In a heavy robot this part joins the base reducer's output to the turret above. Heights count from the reducer's output face, which has a Ø400 spigot, 18 M16 threads on Ø344 with the first at the front, a Ø12 dowel on the same circle at 10°, and an O-ring of its own outside them. The fixed case round it, Ø450, ends 9 mm lower. The turret's foot, Ø580 with a Ø430 register 8 deep, lies at 56 mm. It has M16 holes on Ø536 at 7, 20 and 33° either side of the front and at 83, 100, 120, 140, 160, 180, 260 and 277°, and a hole for a Ø12 dowel on the same circle at 27°. Angles count from the front, anticlockwise from above. A Ø220 shaft passes through the middle, and grease must not leak out under the turret.

Drive torque peaks at 17.5 kNm and tilting moment at 45 kNm. A stop dog, 152 wide, with four M16 at 38 mm pitch and 3 mm height, bolts to an upright face 320 in front of the axis; its blow is 165 kN at 410 mm radius. Customers may add dogs round the rim. We make 600 a year.

The shape is a thick ring with a rim and one block, so I cast it in ductile iron and mill both sides.

The hub is 62 thick. Eighteen M16 pass down through it into the reducer, with their heads sunk 18 so that they stay below the turret. Their friction holds 18 x 120 kN x 0.15 x 0.172 m = 56 kNm, against 17.5. Tilting adds 4 x 45 / (18 x 0.344) = 29 kN to the worst screw.

A recess takes the Ø400 spigot, and a 6 mm high spigot centres the turret. An O-ring groove outside it keeps the grease in. The turret's fourteen threads go through 33 mm of iron. They hold about 68 kNm by friction, which is just what the stop's blow asks, so there is no margin there.

The dog's block hangs under the front and is 43 deep, for threads of 28. Its front face has 3 mm of stock and is milled to 320, as a raw cast face is no seat for a joint that takes the stop's blow.

The rim is Ø690, with 22 M16 threads on Ø656, 15° apart, for further dogs, with four to a dog. M10 would be too weak: an M10 of class 12.9 shears at about 42 kN, so four bear 170 kN at best, and the 165 kN blow also has a lever of 96 mm about the middle of the four. An M16 bears about 115 kN. The blow puts 165 / 4 = 41 kN on each, and its lever up to 56 kN more, at right angles, on the outer two: under 70 kN together. No thread sits 7.5° either side of the front, where an M16 would cut 3 mm into the block's milled face and the stop dog would cover it. The rim's underside also has 3 mm of stock, from Ø560 outward, and is milled round the block, as a seat for these dogs.

The model, in CadQuery:

```python
"""Table. z counts from the floor, and the reducer's output face is at 312; x points to the front."""

import math
import cadquery as cq

STOCK = 3  # on the machined faces of castings
LEAD = 0.8  # lead-in of milled seats
CORD, GROOVE_DEEP, GROOVE_WIDE = 3, 2.4, 4  # of O-rings
POINT = 0.3  # a drill's point over its diameter
SCREW, PITCH, CLEAR, SINK = 16, 2, 17.5, 26  # of the M16 screws


def polar(r, angle):
    return r * math.cos(math.radians(angle)), r * math.sin(math.radians(angle))


def evenly(count, start=0):
    return [start + 360 * k / count for k in range(count)]


def ring(d, angles):
    return [polar(d / 2, a) for a in angles]


def revolved(profile):
    """Revolves corners (diameter, height) about the z axis."""
    return cq.Workplane("XZ").polyline([(d / 2, h) for d, h in profile]).close().revolve(360, (0, 0, 0), (0, 1, 0))


def rounded(body, d, radius):
    """Fillets the round edge of diameter d."""
    return body.edges("%CIRCLE").filter(lambda e: abs(e.radius() - d / 2) < 0.01).fillet(radius)


def dowelled(d, circle, angle, h, way):
    """The reamed hole for one half of the dowel that clocks a flange; way is 1 for up, -1 for down."""
    depth = d + 2
    return (
        cq.Workplane("XZ", origin=(*polar(circle / 2, angle), h))
        .polyline([(0, -way), (d / 2, -way), (d / 2, way * depth), (0, way * (depth + POINT * d))])
        .close()
        .revolve(360, (0, 0, 0), (0, 1, 0))
    )


DRUM_SEAT = 207
J1_CARRIER = 400
J1_OUTPUT = 105
J1_CIRCLE = 344
TABLE_LOW, TABLE_TOP, TABLE_PILOT, TABLE_SPIGOT = DRUM_SEAT + J1_OUTPUT, 368, 430, 6
SKIRT, SKIRT_LOW, SKIRT_TOP = 690, 335, 358
RIM_SEAT = 560  # from here outward the rim's underside is milled, as a seat for further dogs
TURRET_CIRCLE, FLOOR_BOLT_ANGLES, LEDGE_BOLT_ANGLES = 536, [-33, -20, -7, 7, 20, 33], [83, 100, 120, 140, 160, 180, 260, 277]
TABLE_SECTION = [(296, TABLE_LOW - STOCK), (394, TABLE_LOW - STOCK), (396, TABLE_LOW - 9), (442, TABLE_LOW - 9), (446, SKIRT_LOW), (RIM_SEAT, SKIRT_LOW), (RIM_SEAT + 2, SKIRT_LOW - STOCK), (SKIRT, SKIRT_LOW - STOCK),
                 (SKIRT - 2, SKIRT_TOP), (604, SKIRT_TOP), (602, TABLE_TOP + STOCK), (438, TABLE_TOP + STOCK), (436, TABLE_TOP + TABLE_SPIGOT + STOCK),
                 (298, TABLE_TOP + TABLE_SPIGOT + STOCK), (294, SKIRT_LOW)]
SKIRT_CIRCLE, SKIRT_ANGLES = 656, evenly(24, 7.5)  # the skirt's holes take further dogs, which narrow J1
DOG_FACE = 320
DOG_HALF = 76

# casting
table = revolved(TABLE_SECTION)
table = rounded(table, 446, 8)
table = rounded(table, SKIRT - 2, 4)
table = rounded(table, 604, 3)
dog_block = (
    cq.Workplane("XY", origin=(DOG_FACE - 43, 0, 296))
    .box(43 + STOCK, 2 * DOG_HALF, SKIRT_LOW + 2 - 296, centered=(False, True, False))
    .edges("|Z")
    .fillet(4)
)
table = table.union(dog_block)

# notches of the zero marks
notch = (
    cq.Workplane("YZ", origin=(SKIRT / 2 - 12, 0, 0))
    .polyline([(22, SKIRT_TOP + 1), (20, SKIRT_TOP - 13), (-20, SKIRT_TOP - 13), (-22, SKIRT_TOP + 1)])
    .close()
    .extrude(12)
)
for angle in evenly(2, -75):
    table = table.cut(notch.rotate((0, 0, 0), (0, 0, 1), angle))

# four shallow recesses, each round two of the skirt's holes
first, last = SKIRT_ANGLES[2], SKIRT_ANGLES[3]
inner, outer = SKIRT_CIRCLE / 2 - 11, SKIRT_CIRCLE / 2 + 11
recess = (
    cq.Workplane("XY", origin=(0, 0, SKIRT_TOP - 2))
    .moveTo(*polar(outer, first))
    .threePointArc(polar(outer, (first + last) / 2), polar(outer, last))
    .tangentArcPoint(polar(inner, last), relative=False)
    .threePointArc(polar(inner, (first + last) / 2), polar(inner, first))
    .tangentArcPoint(polar(outer, first), relative=False)
    .close()
    .extrude(2)
)
for angle in evenly(4):
    table = table.cut(recess.rotate((0, 0, 0), (0, 0, 1), angle))

# underside, and the seat of the reducer's carrier
table = table.cut(cq.Workplane("XY", origin=(0, 0, TABLE_LOW - 6)).circle(452 / 2).extrude(-(STOCK + 1)))
table = table.cut(revolved([(0, TABLE_LOW), (J1_CARRIER, TABLE_LOW), (J1_CARRIER, TABLE_LOW - 6 + LEAD),
                            (J1_CARRIER + 2 * LEAD, TABLE_LOW - 6), (0, TABLE_LOW - 6)]))

# top, with its spigot and O-ring groove
spigot = TABLE_PILOT - 0.16
spigot_top = TABLE_TOP + TABLE_SPIGOT
table = table.cut(cq.Workplane("XY", origin=(0, 0, spigot_top)).circle(446 / 2).extrude(STOCK + 1))
table = table.cut(revolved([(spigot, TABLE_TOP), (612, TABLE_TOP), (612, spigot_top),
                            (spigot - 2 * LEAD, spigot_top), (spigot, spigot_top - LEAD)]))
o_ring_circle = 460 - 2 * GROOVE_DEEP + CORD
table = table.cut(
    cq.Workplane("XY", origin=(0, 0, TABLE_TOP))
    .circle((o_ring_circle + GROOVE_WIDE) / 2)
    .circle((o_ring_circle - GROOVE_WIDE) / 2)
    .extrude(-GROOVE_DEEP)
)

# the dog's seat
dog_seat = (
    cq.Workplane("XY", origin=(DOG_FACE, 0, 312))
    .box(STOCK + 1, 2 * DOG_HALF + 10, 44, centered=(False, True, True))
    .edges("|X")
    .fillet(4)
)
table = table.cut(dog_seat)

# the rim's underside, round the dog's block
rim = cq.Workplane("XY", origin=(0, 0, SKIRT_LOW - STOCK - 1)).circle(SKIRT / 2 + 4).circle(RIM_SEAT / 2 - 2).extrude(STOCK + 1)
rim = rim.cut(
    cq.Workplane("XY", origin=(0, 0, SKIRT_LOW - STOCK - 1))
    .box(DOG_FACE, 2 * (DOG_HALF + 4), STOCK + 1, centered=(False, True, False))
)
table = table.cut(rim)

# tapped holes through the skirt; none beside the front, where it would cut into the dog's seat
table = table.cut(
    cq.Workplane("XY", origin=(0, 0, SKIRT_LOW - 1))
    .pushPoints(ring(SKIRT_CIRCLE, SKIRT_ANGLES[1:-1]))
    .circle(SCREW / 2)
    .extrude(SKIRT_TOP - SKIRT_LOW + 2)
)

# screws into the reducer
table = (
    table.copyWorkplane(cq.Workplane("XY", origin=(0, 0, spigot_top)))
    .pushPoints(ring(J1_CIRCLE, evenly(18)))
    .cboreHole(CLEAR, SINK, 18)
)

# tapped holes for the turret
table = table.cut(
    cq.Workplane("XY", origin=(0, 0, SKIRT_LOW - 1))
    .pushPoints(ring(TURRET_CIRCLE, FLOOR_BOLT_ANGLES + LEDGE_BOLT_ANGLES))
    .circle(SCREW / 2)
    .extrude(TABLE_TOP - SKIRT_LOW + 2)
)

# dowels
table = table.cut(dowelled(12, J1_CIRCLE, 10, TABLE_LOW, 1))
table = table.cut(dowelled(12, TURRET_CIRCLE, 27, TABLE_TOP, -1))

# the dog's screws
thread, core = 28, SCREW - PITCH
depth = thread + 3 * PITCH
dog_screw = (
    cq.Workplane("XY", origin=(DOG_FACE, 0, 315))
    .polyline([(1, 0), (1, SCREW / 2), (-thread, SCREW / 2), (-thread, core / 2), (-depth, core / 2), (-depth - POINT * core, 0)])
    .close()
    .revolve(360, (0, 0, 0), (1, 0, 0))
)
for y in (-57, -19, 19, 57):
    table = table.cut(dog_screw.translate((0, y, 0)))

result = table
```
